- Measures the torque that a robot's wrist joint passes to the next link. Tilting must not disturb the reading.
- Datum: the link's face, z = 0; distances run back toward the gear.
- Link: 67 mm register, 3 mm deep; eight M4 screws on 52 mm, first at 22.5°; 3 mm dowel at radius 29.8 mm, 13°. On a third of the sensors the link has no such register, but a 41.98 mm spigot, 2 mm long, that centres in the sensor's front.
- Output bearing's ring: face at 13 mm, with a 46 mm recess 2 mm deep; eight M4 threads on 54 mm, first at 0°. Its screws go in from the link's side.
- Gear's cup: face at 19 mm, bore 20 mm; twelve M3 screws on 26 mm, driven from inside the cup. An O-ring seals on a 32 mm hub.
- Cable tube: 17.04 mm, pressed in.
- Gauges and a 40 mm circuit board need room on the link's side.
- Loads: 38 Nm rated, 70 Nm in a hard stop, 130 Nm tilting.
- 3,000 a year.

Tilting and torque need separate paths. I make a spoked wheel: the rim joins bearing and link, and the hub hangs only on the gear's cup. Only torque then crosses the spokes. Heat-treated 42CrMo4 bar gives the elastic strength; the wheel is turned, and the windows between the spokes are milled.

Eight spokes, 3.2 mm wide and 1 mm thick, lie at a radius of 18.6 mm. At 38 Nm each carries 255 N, or 80 MPa of mean shear, a clear signal for the gauges. At 70 Nm bending at their edges reaches about 510 MPa, so soft steel won't do.

The rim has two flanges with a 4 mm gap between them. The bearing's screw heads sit in that gap and pass in through 7.5 mm holes in the front flange. A 7 mm head reaches in to a radius of 23.5 mm, but the neck's 1 mm fillet reaches out to 24 mm and would lift the head's edge by 0.13 mm. So the 7.5 mm holes are carried on as flat spot faces to 9.1 mm below the link's face, which clears the fillet from under each head and stays 0.25 mm off the neck itself. The neck joining the flanges has a 2 mm wall; 130 Nm of tilting stresses it to about 45 MPa. A 42 mm pocket in front takes gauges and board, and its mouth centres the link's spigot where there is one.

CAD program (build123d, mm):

```python
"""Small torque sensor."""

import math
from collections import namedtuple
from dataclasses import dataclass
from build123d import *

PLAY = 0.04
LEAD_IN = 0.5
GROOVE_WIDTH = 2.65
GROOVE_DEPTH = 1.6
DOWEL, DOWEL_LENGTH = 3, 8  # ISO 2338


@dataclass(frozen=True)
class Unit:
    """One size of joint unit. In this program Z points to the link, and z = 0 is the link's face."""
    name: str
    gear: int  # catalogue size of the cup-type strain wave gear
    ratio: int
    rated: int  # Nm that motor and gear give without end
    peak: int  # Nm that they give for starting and stopping
    gear_d: float
    gear_h: float
    ring_h: float  # top of the crossed roller bearing's outer ring above the case
    tooth_h: float
    spline_d: float
    flex_d: float
    pilot_d: float  # bore that centres the cup on the torque sensor's hub
    hub_d: float
    hub_pcd: float
    hub_screw: int
    hub_screws: int
    mount_pcd: float
    out_pcd: float  # between the bearing's inner ring and the torque sensor's rim
    link_pcd: float  # between torque sensor and link
    mount_screw: int
    screw: int  # on the output side
    screws: int
    flange_t: float
    case_d: float
    stator_d: float
    stator_l: float
    rotor_d: float
    shaft_d: float
    tube_d: float
    tube_bore: float
    lead_notch: float
    lead_angles: tuple  # where the motor's leads leave the cap, and where the thermistor's plug stands
    pole: float  # width of the encoder rings' poles
    brake_d: float
    brake_l: float
    board_d: float
    post_pcd: float
    sensor_d: float
    sensor_neck: tuple  # outside, inside
    sensor_steps: tuple  # foot, neck, head
    spoke: tuple  # width, thickness
    window: tuple  # between two spokes: width, and the circle through its two centres
    shoulder_t: float
    link_t: float
    link_bore: float
    seal_d: float


SMALL = Unit("Small", gear=20, ratio=100, rated=38, peak=70, gear_d=80, gear_h=32, ring_h=26, tooth_h=10, spline_d=64, flex_d=51,
             pilot_d=20, hub_d=32, hub_pcd=26, hub_screw=3, hub_screws=12, mount_pcd=74, out_pcd=54, link_pcd=52, mount_screw=3, screw=4, screws=8,
             flange_t=5, case_d=66, stator_d=50, stator_l=22, rotor_d=33, shaft_d=25, tube_d=18, tube_bore=14, lead_notch=5.5, lead_angles=(90, 58),
             pole=1.5, brake_d=48, brake_l=16, board_d=64.5, post_pcd=56, sensor_d=67, sensor_neck=(46, 42), sensor_steps=(4, 4, 5), spoke=(3.2, 1), window=(3.7, 37.2),
             shoulder_t=10, link_t=7, link_bore=42, seal_d=90)
SPOKES, SENSOR_SPIGOT, SENSOR_HUB, SENSOR_PILOT = 8, 1.5, 6, 3  # how far the torque sensor's rim and hub reach into the bearing, and its pilot into the cup
NECK_FILLET = 1
SPOT_FACE = 0.1  # how far the seats of the bearing's screws are sunk, to clear the neck's fillet from under their heads


def sin(degrees):
    return math.sin(math.radians(degrees))


def cos(degrees):
    return math.cos(math.radians(degrees))


def tan(degrees):
    return math.tan(math.radians(degrees))


def polar(radius, degrees):
    return radius * cos(degrees), radius * sin(degrees)


def circle_of(pcd, count, first=0):
    return [polar(pcd / 2, first + 360 * k / count) for k in range(count)]


def behind(plane, distance=0):
    """The plane that lies that far behind another and looks the other way."""
    return Plane(plane.origin - plane.z_dir * distance, plane.x_dir, -plane.z_dir)


def half_section(points):
    """Half section of a round piece from corners (radius, z). A third value is a chamfer there or, if negative, a fillet."""
    with BuildSketch() as sketch:
        with BuildLine():
            Polyline([p[:2] for p in points], close=True)
        make_face()
        for r, z, edge in (p for p in points if len(p) == 3):
            corner = sketch.vertices().sort_by_distance((r, z, 0))[0]
            chamfer(corner, edge) if edge > 0 else fillet(corner, -edge)
    return sketch.face()


def turned(points, at=Plane.XY):
    """A solid of revolution about the normal of a plane."""
    with BuildPart() as part:
        revolve(Plane.XZ * half_section(points), Axis.Z)
    return at * part.solid()


def ring_section(bore, outside, low, high):
    return [(bore / 2, low), (outside / 2, low), (outside / 2, high), (bore / 2, high)]


Cut = namedtuple("Cut", "kind plane points d depth inner pitch", defaults=[0, 0])
PITCH = {3: 0.5, 4: 0.7, 5: 0.8, 6: 1, 9.73: 0.907, 10: 1.5}  # 9.73 is G1/8
CENTRE = [(0, 0)]
BACK_FACE_HEIGHT = 6


def groove(plane, d, width=GROOVE_WIDTH, depth=GROOVE_DEPTH):
    return Cut("groove", plane, CENTRE, d + width, depth, d - width)


def holes(plane, points, d, depth):
    return Cut("drill", plane, points, d, depth)


def counterbores(plane, points, d, depth):
    return Cut("flat", plane, points, d, depth)


def tapped(plane, points, d, depth, pitch=None):
    return Cut("tap", plane, points, d, depth, pitch=pitch or PITCH[d])


def reamed(plane, points, d, depth, to_floor=False):
    return Cut("ream", plane, points, d, depth, d * to_floor)


def slot(plane, ends, width, depth):
    return Cut("slot", plane, ends, width, depth)


def clearance(screw):
    return {3: 3.4, 4: 4.5, 5: 5.5, 6: 6.6, 10: 11}[screw]


def pilot_hole(cut):
    """Diameter and depth of the drilled hole under a feature."""
    if cut.kind == "tap":
        return round(cut.d - cut.pitch, 1), cut.depth + 2 * cut.pitch
    return (cut.d - 0.2, cut.depth + (not cut.inner)) if cut.kind == "ream" else (cut.d, cut.depth)


def removed_by(*cuts):
    """The solids that machined features take away."""
    solids = []
    for cut in cuts:
        r, low = cut.d / 2, -cut.depth
        if cut.kind == "slot":
            a, b = (Vector(*p) for p in cut.points)
            with BuildSketch() as outline:
                SlotCenterPoint((a + b) / 2, b, cut.d)
            solids.append(cut.plane * Solid.extrude(outline.face(), (0, 0, low)))
            continue
        if cut.kind in ("drill", "tap", "ream"):
            d, depth = (cut.d, cut.depth) if cut.inner else pilot_hole(cut)
            full = [] if d == cut.d else [(r, low), (d / 2, low)]
            shape = [(0, 0), (r, 0), *full, (d / 2, -depth), (0, -depth - d / 2 * tan(20))]
        elif cut.kind == "seat":
            shape = [(0, LEAD_IN), (r + 2 * LEAD_IN, LEAD_IN), (r, -LEAD_IN), (r, low), (0, low)]
        elif cut.kind == "sink":
            shape = [(0, 1), (r + 1, 1), (0, low)]
        elif cut.kind == "back":
            shape = ring_section(0, cut.d, low - BACK_FACE_HEIGHT, low)
        else:
            shape = ring_section(cut.inner if cut.kind == "groove" else 0, cut.d, low, 0)
        tool = turned(shape)
        solids += [cut.plane.location * Pos(*p) * tool for p in cut.points]
    return solids


def grooves_of(grooves, outside, at=Plane.XY):
    """Rings that turned grooves (root diameter, low side, width, and a radius if the corners have one) take away."""
    return [turned([(root / 2, low, *corner), (outside / 2 + 1, low), (outside / 2 + 1, low + width), (root / 2, low + width, *corner)], at)
            for root, low, width, *radius in grooves for corner in [[-r for r in radius]]]


def output_points(u):
    return circle_of(u.link_pcd, u.screws, 180 / u.screws)


def output_dowel(u, side=1):
    return [polar(u.sensor_d / 2 - DOWEL - 0.7, side * 104 / u.screws)]


def turned_piece(section_points, cuts=(), grooves=()):
    """A piece that is turned about Z, grooved and drilled."""
    with BuildPart() as part:
        revolve(Plane.XZ * half_section(section_points), Axis.Z)
        if grooves:
            add(grooves_of(grooves, 2 * max(p[0] for p in section_points)), mode=Mode.SUBTRACT)
        if cuts:
            add(removed_by(*cuts), mode=Mode.SUBTRACT)
    return part.part


def pilot_radius(d):
    """Pilots over 90 take twice the play."""
    return (d - PLAY * (1 + (d > 90))) / 2


def hub_points(u):
    return circle_of(u.hub_pcd, u.hub_screws)


def sensor_section(u):
    height, r, hole, pocket = sum(u.sensor_steps), pilot_radius(u.sensor_d), u.tube_d / 2 - 0.5, u.sensor_neck[1] / 2
    spigot, hub, pilot = pilot_radius(u.sensor_neck[0]), u.hub_d / 2, pilot_radius(u.pilot_d)
    floor, web, face = u.sensor_steps[0] - height, -height - SENSOR_SPIGOT, -height - SENSOR_HUB
    return [(pocket, 0, LEAD_IN), (r, 0, LEAD_IN), (r, -height, 0.3), (spigot, -height), (spigot, web, 0.3), (hub, web), (hub, face, LEAD_IN),
            (pilot, face), (pilot, face - SENSOR_PILOT, 0.3), (hole, face - SENSOR_PILOT, 0.3), (hole, floor), (pocket, floor)]


def trough(u):
    """The ring between hub and rim in which the floor is thinned to the spokes' thickness."""
    foot, neck, head = u.sensor_steps
    outside = u.sensor_neck[1] - 0.6
    return groove(Plane.XY.offset(-neck - head), (outside + u.hub_d) / 2, (outside - u.hub_d) / 2, foot + SENSOR_SPIGOT - u.spoke[1])


def sensor_grooves(u):
    _, neck, head = u.sensor_steps
    return [(u.sensor_neck[0], -head - neck, neck, NECK_FILLET)]


def sensor_cuts(u):
    (foot, neck, head), (width, pcd) = u.sensor_steps, u.window
    points, under = circle_of(u.out_pcd, u.screws), behind(Plane.XY, foot + neck + head)
    half = 180 / SPOKES - math.degrees(math.asin((u.spoke[0] + width) / pcd))
    windows = [[polar(pcd / 2, (k + 0.5) * 360 / SPOKES + end) for end in (-half, half)] for k in range(SPOKES)]
    return [counterbores(Plane.XY, points, 1.5 * u.screw + 1.5, head + neck + SPOT_FACE), holes(Plane.XY.offset(-head - neck), points, clearance(u.screw), foot + 0.5),
            tapped(Plane.XY, output_points(u), u.screw, head + 2 * PITCH[u.screw]), reamed(Plane.XY, output_dowel(u), DOWEL, DOWEL_LENGTH / 2),
            trough(u), *(slot(under.offset(SENSOR_SPIGOT), ends, width, u.spoke[1] + 0.1) for ends in windows),
            tapped(under.offset(SENSOR_HUB), hub_points(u), u.hub_screw, SENSOR_HUB + foot + 2 * PITCH[u.hub_screw])]


u = SMALL

result = turned_piece(sensor_section(u), sensor_cuts(u), sensor_grooves(u))
```
